Design the removable cover under the hull of a tracked carrier, 40 a year, which keeps stones and stubble off the hoses and comes off whenever their clamps need attention. With x counted forward from the middle of the wheelbase, it lies against two beams whose undersides are 102 mm above ground and whose outer faces are 265 mm either side of the middle, between a rear plate at x = -735 and the nose at x = 500, both of which reach lower than the beams. M10 threads wait 185 mm either side at x = -690, -390, -60, 165 and 400, cross members pass 10 mm above it at x = -226, 0 and 226, dents are acceptable, water must run out, and one mechanic lying on the ground has to handle it.

Weight decides the thickness. At 3.04 mm the plate weighs 15 kg (1,220 × 514 mm of steel), which one person can hold up while starting a screw. At 6.35 mm it would weigh 31 kg. The thin sheet will dent on a stump, but near the middle it meets the cross members after 10 mm.

It is a flat laser-cut blank of S235, powder coated. It stops 8 mm short of the rear plate, the nose and the beams' outer faces, so it drops straight down even with mud in the gaps, and it still overlaps each beam by 52 mm. The corners are rounded to 10 mm.

Ten 11 mm holes give the M10 screws half a millimetre all round. Two 20 mm drains lie on the centre line at x = -560 and 380, towards either end, so one of them is low whether the machine points uphill or downhill.

The part in CadQuery (millimetres):

```python
"""Belly plate."""

import cadquery as cq

RIGHT, LEFT = SIDES = (-1, 1)
SHEET = 3.04
HEAVY = 9.53
BEAM_TUBE = (60, 120, 4.5, 9)
CLEAR = {3: 3.4, 4: 4.5, 5: 5.5, 6: 6.6, 8: 9, 10: 11, 12: 13.5, 20: 22}  # clearance holes by thread
LUG = 40  # tapped lugs behind thin walls
HULL_Y = 265
HULL_REAR = -745
BEAM_TO = 500
GUIDE_FROM = HULL_REAR + HEAVY
BELLY_BOLTS = [(x, side * (HULL_Y - BEAM_TUBE[0] - LUG / 2)) for side in SIDES for x in (-690, -390, -60, 165, 400)]


def plate(x0, x1, y0, y1, t, r=0, holes=()):
    """A flat plate on z = 0 with round holes, given as (diameter, x, y)."""
    part = (
        cq.Workplane("XY")
        .center((x0 + x1) / 2, (y0 + y1) / 2)
        .rect(x1 - x0, y1 - y0)
        .extrude(t)
    )
    if r:
        part = part.edges("|Z").fillet(r)
    for d, x, y in holes:
        part = part.cut(cq.Workplane("XY").center(x, y).circle(d / 2).extrude(t))
    return part


holes = [(CLEAR[10], *p) for p in BELLY_BOLTS] + [(20, x, 0) for x in (-560, 380)]

result = plate(GUIDE_FROM + 8, BEAM_TO - 8, -HULL_Y + 8, HULL_Y - 8, SHEET, 10, holes)
```
